An encoder's disc needs a dust-tight wall round it, which also carries the circuit board and lines up lamp and lens. Heights are in mm from the housing's back face; angles are about the shaft.

- Housing: three M3 threads at 37 radius, at 90°, 210° and 330°. Other screws' washers begin at 43.5 radius.
- Glass disc: 60 across, turning, its top at 6.85.
- A sensor board, 24 wide and 1.6 thick, lies on the housing at 270° and runs out past the wall.
- Main board: 84 across, with holes over the three threads. Its lamp hangs from it at 26 radius, 270°: body 4.7 across, rim 5.4, light source 1.1 below the board.
- Lens: 6 across, 1.5 thick at its edge, bulging 0.96 towards the disc. The source must stand 8.4 above its flat face.
- Housing up to 100 °C.
- 5,000 a year.

Wall, board support and lamp holder can be one moulding, which fixes the optical distance in a single piece. Glass-filled PBT stays stiff at 100 °C.

The height follows from the light: disc at 6.85, about 1.2 of air, 2.46 of lens, 8.4 to the source and 1.1 to the board make 20. A tube at 26 radius hangs from a 2 mm bridge under the board. It seats the lens's flat face at 10.5. Near the top its bore narrows to 4.8 and centres the lamp's body, and a recess above takes the rim.

The ring is 84 across, as wide as the board and clear of the washers. Its wall is 1.5 at the foot and 2.25 at the top, with draft for the mould. Three bosses inside it pass long M3 screws, so the same screws hold board and ring; at 33 radius they clear the disc.

A notch 25 wide and 1.9 high lets the sensor board out with 0.3 above it. That slit, with about 0.5 at each side of the board, is the one small opening in the wall, and unsealed it would let dust through to the disc. So once the ring is screwed down, a 2 mm bead of neutral-cure silicone closes the notch from outside, across the sensor board and down both its edges to the housing. It is an electronics grade, low in volatiles, so that it doesn't fog the glass, and it cures for a day in open air before the encoder is covered.

The part in CadQuery (millimetres):

```python
"""Dust ring. It stands on z = 0; the main board lies on its top, and its tube holds the lamp in the focus of the lens."""

import math
import cadquery as cq

CLEARANCE = {2: 2.2, 3: 3.4, 4: 4.5, 5: 5.5}  # holes for screws, by thread
TRACK_R = 26
RING_D = 84
RING_H = 20
RING_WALL = 2
RING_R = 37
RING_BOSS_R = 3.8
RING_ANGLES = [90, 210, 330]
LAMP_D = 4.7
LAMP_CHIP = 1.1
LAMP_SINK_D = 5.8
LAMP_SINK = 1.3
LENS_D = 6
LENS_EDGE = 1.5
LENS_FOCUS = 8.4
LENS_CLEAR = 5.4
LENS_TUBE_D = 9
LENS_AT = RING_H - LAMP_CHIP - LENS_FOCUS
BOARD_T = 1.6
DETECTOR_W = 24


def polar(radius, angle):
    return radius * math.cos(math.radians(angle)), radius * math.sin(math.radians(angle))


def circle_of(radius, angles):
    return [polar(radius, a) for a in angles]


def half_section(points):
    """A closed outline of (radius, z) points, to be revolved about z."""
    return cq.Workplane("XZ").polyline(points).close()


def pins(points, z, to, d, draft=1.5):
    """Tapered core pins, d across at z, that reach to another height."""
    return cq.Workplane("XY", origin=(0, 0, z)).pushPoints(points).circle(d / 2).extrude(to - z, taper=draft)


def light_way():
    """Up the tube in the dust ring: the lens's seat, the way of the light, the lamp's seat, and a sink for its rim."""
    seat, mouth, lamp = LENS_D / 2 + 0.05, LENS_AT - LENS_EDGE, RING_H - LAMP_SINK
    return half_section([(0, mouth), (seat + 0.3, mouth), (seat, mouth + 0.3), (seat, LENS_AT), (LENS_CLEAR / 2, LENS_AT), (LAMP_D / 2 + 0.05, lamp),
                         (LAMP_SINK_D / 2, lamp), (LAMP_SINK_D / 2, RING_H), (0, RING_H)]).revolve(360, (0, 0, 0), (0, 1, 0))


inner, middle = RING_D / 2 - RING_WALL, (0, -TRACK_R)
ring = half_section([(inner + 0.25, 0), (RING_D / 2 - 0.25, 0), (RING_D / 2, RING_H), (inner - 0.25, RING_H)]).revolve(360, (0, 0, 0), (0, 1, 0))

bosses = pins(circle_of(RING_R, RING_ANGLES), RING_H, 0, 2 * RING_BOSS_R, 1)
webs = (
    cq.Workplane("XY", origin=(0, 0, RING_H))
    .polarArray(inner - 0.5, RING_ANGLES[0], 360, 3)
    .rect(2.5, 5)
    .extrude(-RING_H, taper=1)
)
arm = (
    cq.Workplane("XY", origin=(0, (6 - TRACK_R - inner - 0.5) / 2, RING_H))
    .placeSketch(cq.Sketch().rect(12, inner + 0.5 - TRACK_R + 6).vertices().fillet(1))
    .extrude(-RING_WALL, taper=2)
)
tube = pins([middle], RING_H - RING_WALL, LENS_AT - LENS_EDGE, LENS_TUBE_D, 1)
detector = (
    cq.Workplane("XY")
    .center(0, -RING_D / 2)
    .rect(DETECTOR_W + 1, 12)
    .extrude(BOARD_T + 0.3, taper=3)
)

result = (
    ring.union(bosses)
    .union(webs)
    .union(arm)
    .union(tube)
    .cut(pins(circle_of(RING_R, RING_ANGLES), 0, RING_H, CLEARANCE[3] + 0.3, 0.7))
    .cut(light_way().translate((*middle, 0)))
    .cut(detector)  # passes over the detector board; silicone closes it from outside
)
```
